This cap closes the rear of a small brushless motor, carries its rear bearing and holds the sensor board. Datum is the housing's rear face, counted rearward; the housing is 33 mm outside with a 25 mm bore. The 3 x 7 x 3 mm bearing lies from -1.5 to +1.5, its outer ring set in the cap with removable retaining compound. A 10 mm magnet ring turns with the shaft from 3.5 to 6.5. The board, 25 mm across and 1.6 mm thick, starts at 9 and must be turned for timing before two M2 screws on a 20 mm circle fix it. Any play in its centring upsets the timing of the seven pole pairs. Three M2 x 25 screws on a 28.8 mm circle tie the motor together, in threads that begin at -18 and are 5.5 mm deep. The rover that uses these motors needs sixteen caps a year.

Bearing, housing and board share one axis, so this is a turned part, in 7075 aluminium for low mass and clean small threads. A 1.5 mm spigot centres it in the housing. The bearing seat is 0.2 mm deeper than the bearing, so the bearing never bottoms.

At the rear a 1.3 mm rim surrounds the board with 0.05 mm radial play. With the sensors at about 4 mm radius, over the magnet, that is 0.0125 rad, or 5 electrical degrees with seven pole pairs. The board can be turned in the rim while the motor is timed, and is then fixed by two tapped holes.

A 16 mm pocket leaves 3 mm all round the magnet. The tie screws' heads sit in three notches on a flange 3 mm thick, so a 25 mm screw reaches 4 mm into its thread.

The model, in CadQuery:

```python
"""Motor cap. The housing's rear face, the datum, is at z = -31, and rearward is -z."""

import math
import cadquery as cq

PLAY = 0.02  # off the radius of a spigot or bonded shaft
BOND = 0.015
SEAT_683 = 3.5 + BOND
CLEAR = {2: 2.2, 2.5: 2.7, 3: 3.4, 4: 4.5, 6: 6.6, 8: 8.4}  # clearance holes
MOTOR_R, TIE_R, TIE_ANGLES, HALL_SCREW_R = 16.5, 14.4, [60, 180, 300], 10
MOTOR_TAIL, HALL_R = -40, 12.5
HALL_SEAT_R, HALL_RIM = HALL_R + 0.05, (13.6, MOTOR_TAIL - 1.3)  # a rim centres the Hall board as it is turned: its play is worth 5 electrical degrees
TIE_NOTCH, TIE_SEAT = (4.4, 11.2), -34  # for the tie screws' heads: width, and radius of the floor
MOTOR_CAP = [(8, MOTOR_TAIL), (HALL_SEAT_R, MOTOR_TAIL), (HALL_SEAT_R, HALL_RIM[1], 0.3), (*HALL_RIM, 0.2), (HALL_RIM[0], TIE_SEAT), (MOTOR_R, TIE_SEAT, 0.2),
             (MOTOR_R, -31, 0.3), (12.5 - PLAY, -31), (12.5 - PLAY, -29.5, 0.3),
             (SEAT_683, -29.5, 0.3), (SEAT_683, -32.7), (2.9, -32.7), (2.9, -33.7), (8, -33.7)]  # its seat is 0.2 deeper than the bearing reaches


def corners(rows):
    """A turned outline with its chamfers worked in."""
    points = []
    for before, (r, z, *size), after in zip(rows[-1:] + rows, rows, rows[1:] + rows):
        for other in (before, after) if size else ():
            share = size[0] / math.hypot(other[0] - r, other[1] - z)
            points.append((r + share * (other[0] - r), z + share * (other[1] - z)))
        if not size:
            points.append((r, z))
    return points


def notches(width, floor, angles):
    """Round-ended slots that run outward from the radius floor."""
    return (
        cq.Workplane("XY", origin=(0, 0, TIE_SEAT))
        .polarArray(floor + 1.5 * width, angles[0], 360, len(angles))
        .slot2D(3 * width, width)
        .extrude(HALL_RIM[1] - TIE_SEAT)
    )


tie_holes = (
    cq.Workplane("XY")
    .polarArray(TIE_R, TIE_ANGLES[0], 360, len(TIE_ANGLES))
    .circle(CLEAR[2] / 2)
    .extrude(MOTOR_TAIL)
)
hall_holes = (
    cq.Workplane("XY", origin=(0, 0, MOTOR_TAIL))
    .pushPoints([(0, HALL_SCREW_R), (0, -HALL_SCREW_R)])
    .circle(2 / 2)
    .extrude(5.5)
)

cap = (
    cq.Workplane("XZ")
    .polyline(corners(MOTOR_CAP))
    .close()
    .revolve(360, (0, 0), (0, 1))
    .cut(notches(*TIE_NOTCH, TIE_ANGLES))
    .cut(tie_holes)
    .cut(hall_holes)
)

result = cap
```
